- It draws an oxygen hose's tail into the inlet of a gas distributor, and is undone by hand spanner whenever the hose is changed.
- Datum: the inlet's end face; positive is toward the hose.
- Inlet: male 9/16-18 UNF, right-handed, threaded for 9 mm back from its face.
- Tail: collar 12.65 mm across, its back face at +3.5 mm; behind it a 9 mm shank. The tail enters from the threaded side.
- Next to it, 24 mm away axis to axis, stands the fuel inlet with a nut 19.6 mm over its corners.
- Oxygen at 6 bar on an 11 mm seat; no oil or grease.
- Quantity: 3,000 a year.

Gas pushes with only 0.6 × 95 = 57 N; the spanner loads the nut far more. The thread therefore takes 7 of the inlet's 9 mm, and runs from −7 to +1.3 mm. Brass suits oxygen and runs dry on a brass thread, and C360 hexagon bar needs only turning and tapping.

The hexagon is 17 mm. It leaves 1.35 mm of wall over the thread at the flats, and 19.6 mm over the corners, so about 4 mm remains between this nut and its neighbour.

Past the thread a 12.9 mm bore lets the collar through to a shoulder at +3.5 mm. The hole behind is 9.2 mm, so the shoulder bears on a ring 1.7 mm wide while the shank turns free. The web there is 2.5 mm thick. The outside is plain, since a groove would mark a left-handed fuel nut.

The part in FreeCAD (millimetres):

```python
"""Oxygen nut."""

import math
import FreeCAD as App
import Part
from FreeCAD import Vector

COLLAR_BACK = 3.5
INLET_D, INLET_PITCH = 14.29, 1.411  # 9/16-18 UNF, size B gas fitting
Z = Vector(0, 0, 1)


def outline(corners):
    """A face through corners, given as radius and height."""
    points = [Vector(0, r, z) for r, z in corners]
    return Part.Face(Part.makePolygon(points + points[:1]))


def hexagon(flats, z0, z1):
    radius = flats / math.sqrt(3)
    points = [
        Vector(radius * math.cos(math.radians(60 * i)), radius * math.sin(math.radians(60 * i)), z0)
        for i in range(6)
    ]
    return Part.Face(Part.makePolygon(points + points[:1])).extrude(Z * (z1 - z0))


INLET_NUT_HEX = 17


def union_nut(flats, d, pitch, mouth):
    corner = flats / math.sqrt(3) + 0.05
    core = round((d - pitch) * 20) / 40
    return [
        (d / 2, -7),
        (flats / 2, -7),
        (corner, -6.3),
        (corner, 5.3),
        (flats / 2, 6),
        (mouth / 2, 6),
        (mouth / 2, COLLAR_BACK),
        (core, COLLAR_BACK),
        (core, 1.3),
        (d / 2, 1.3),
    ]


OXYGEN_NUT = union_nut(INLET_NUT_HEX, INLET_D, INLET_PITCH, 9.2)
profile = OXYGEN_NUT
flats = INLET_NUT_HEX

piece = outline(profile).revolve(Vector(0, 0, 0), Z, 360)
piece = piece.common(hexagon(flats, min(c[1] for c in profile), max(c[1] for c in profile)))

result = piece.removeSplitter()
Part.show(result)
```
